Two of a washdown conveyor's three stands have two of these uprights each, one per side. Heights are below the deck.

- The conveyor's side hangs on two M8 bolts, one above the other, at 25 and 60 mm. The leg's back stands 32 mm off the side.
- At the bottom, an adjustable foot is clamped by two M8 bolts at 495 and 580 mm. The foot is a channel 54 mm wide, 13 mm off the leg, and needs at least 10 mm of rinsing room each side. The floor may come as near as 610 mm.
- A cross-brace, 89 mm high and centred at 440 mm, meets the leg's back.
- On an uneven floor one leg may carry 1.2 kN.
- No closed hollows; cleaners' hands pass along the edges.
- 240 a year.

An open channel is stiff both ways and can be rinsed throughout, where a tube would hide its inside. It is laser-cut from 4 mm stainless 304, brushed on its edges and bent twice.

A width of 89 mm leaves 13.5 mm between each flange and the foot. The flanges are 32 mm deep. The load hangs about 42 mm from the section's centroid: 1,200 N × 42 mm = 50 N m. With a section modulus of about 2,100 mm³ at the flanges' edges, that is 24 MPa.

The leg runs from 5 to 595 mm below deck, which leaves 15 mm to the floor at its lowest setting. All four 9 mm holes lie on the web's centre line, so one blank serves either side. The flanges' corners are rounded, 22 mm at the top and 8 mm at the foot. The brace is welded to the plain back.

The part in OpenSCAD (millimetres):

```openscad
// Leg.

$fn = 96;

EDGE_BREAK = 0.3;  // brushed onto the cut edges of the sides, legs and braces that are too long to tumble
SPACER_ZS = [-25, -60];
PLATE_T = 4;
PLATE_BEND_R = 5;
LEG_W = 89;
LEG_D = 32;
LEG_TOP = -5;
LEG_LEN = 590;
LEG_TOP_R = 22;
LEG_FOOT_R = 8;
FOOT_BOLT_ZS = [LEG_TOP - LEG_LEN + 15, LEG_TOP - LEG_LEN + 100];
M8_HOLE = 9;

LEG_BOTTOM = LEG_TOP - LEG_LEN;
BEND_OUTER_R = PLATE_BEND_R + PLATE_T;
BEND_X = LEG_W / 2 - BEND_OUTER_R;  // the axis of each bend
BEND_Y = -BEND_OUTER_R;
eps = 0.01;

function arc(centre, radius, from, to, steps = $fn / 4) =
    [for (i = [0 : steps])
        let (a = from + (to - from) * i / steps)
        centre + radius * [cos(a), sin(a)]];

// The upright section through the sheet, at its distance from the bend axis, with its ends broken.
module sheet_section() {
    polygon([
        [PLATE_BEND_R + EDGE_BREAK, LEG_BOTTOM],
        [BEND_OUTER_R - EDGE_BREAK, LEG_BOTTOM],
        [BEND_OUTER_R, LEG_BOTTOM + EDGE_BREAK],
        [BEND_OUTER_R, LEG_TOP - EDGE_BREAK],
        [BEND_OUTER_R - EDGE_BREAK, LEG_TOP],
        [PLATE_BEND_R + EDGE_BREAK, LEG_TOP],
        [PLATE_BEND_R, LEG_TOP - EDGE_BREAK],
        [PLATE_BEND_R, LEG_BOTTOM + EDGE_BREAK]
    ]);
}

// The side view of a flange, drawn in by inset along its cut edges.
module flange_outline(inset = 0) {
    polygon(concat(
        arc([-LEG_D + LEG_FOOT_R, LEG_BOTTOM + LEG_FOOT_R], LEG_FOOT_R - inset, 180, 270),
        [[BEND_Y + eps, LEG_BOTTOM + inset], [BEND_Y + eps, LEG_TOP - inset]],
        arc([-LEG_D + LEG_TOP_R, LEG_TOP - LEG_TOP_R], LEG_TOP_R - inset, 90, 180)
    ));
}

module flange() {
    translate([(LEG_W - PLATE_T) / 2, 0, 0])
        rotate([90, 0, 90])
            hull() {
                linear_extrude(PLATE_T - 2 * EDGE_BREAK, center = true)
                    flange_outline();
                linear_extrude(PLATE_T, center = true)
                    flange_outline(EDGE_BREAK);
            }
}

module bend() {
    translate([BEND_X, BEND_Y, 0])
        rotate_extrude(angle = 90)
            sheet_section();
}

module web() {
    translate([0, BEND_Y, 0])
        rotate([90, 0, 90])
            linear_extrude(2 * (BEND_X + eps), center = true)
                sheet_section();
}

// An upright channel with its back at y = 0, open toward -y, the corners of its flanges rounded.
module channel() {
    web();
    for (side = [0, 1])
        mirror([side, 0, 0]) {
            bend();
            flange();
        }
}

module leg() {
    difference() {
        channel();
        for (z = concat(SPACER_ZS, FOOT_BOLT_ZS))
            translate([0, eps, z])
                rotate([90, 0, 0])
                    cylinder(d = M8_HOLE, h = PLATE_T + 2 * eps);
    }
}

leg();
```
